Coolant can creep under the foot of a robot arm and into its base, where the supply leads run. A 2 mm steel cover, Ø269, closes the base from below, and this part seals the joint.

All diameters are about the base's axis. The opening is Ø246. Round it lies a flat, milled seat in a Ø270 recess. Eight M4 screws stand on Ø257.5, the first at 22.5°. Each passes through a steel ring, Ø8 outside and 1 mm thick, which sets the gap between seat and cover. The fitter offers the cover up from below, so nothing may fall out of place. We build 200 arms a year.

The steel rings fix the gap at 1 mm, so the gasket only has to be thicker than that and soft. Foam 1.5 mm thick is squeezed by a third. It must be closed-cell, of a rubber that withstands coolant: open cells would soak the coolant up and let it through. The screws can be tightened fully onto the rings without crushing it or bowing the thin cover.

The ring runs from Ø246 to Ø269, flush with the cover, and is 11.5 mm wide. Its eight holes are Ø7.8, 0.2 less than the steel rings. They grip the rings, and gasket and rings go up as one piece. About 1.8 mm of foam remains on each side of a hole, so the seal is unbroken there.

It is cut by laser from sheet, which needs no cutting die for 200 a year.

The part in CadQuery (millimetres):

```python
"""Floor gasket."""

import cadquery as cq

GASKET, SEAM = 1.5, 1  # foam gasket, free and squeezed; a shim ring at each screw stops the cover
SHIM = {3: (3.1, 6, SEAM), 4: (4.1, 8, SEAM)}  # DIN 988 shim rings: bore, outside, thickness
FLOOR_OPENING = 246
FLOOR_COVER = 269

# Its holes grip the shim rings.
result = (
    cq.Workplane("XY")
    .circle(FLOOR_COVER / 2)
    .circle(FLOOR_OPENING / 2)
    .polarArray((FLOOR_OPENING + FLOOR_COVER) / 4, 22.5, 360, 8)
    .circle((SHIM[4][1] - 0.2) / 2)
    .extrude(GASKET)
)
```
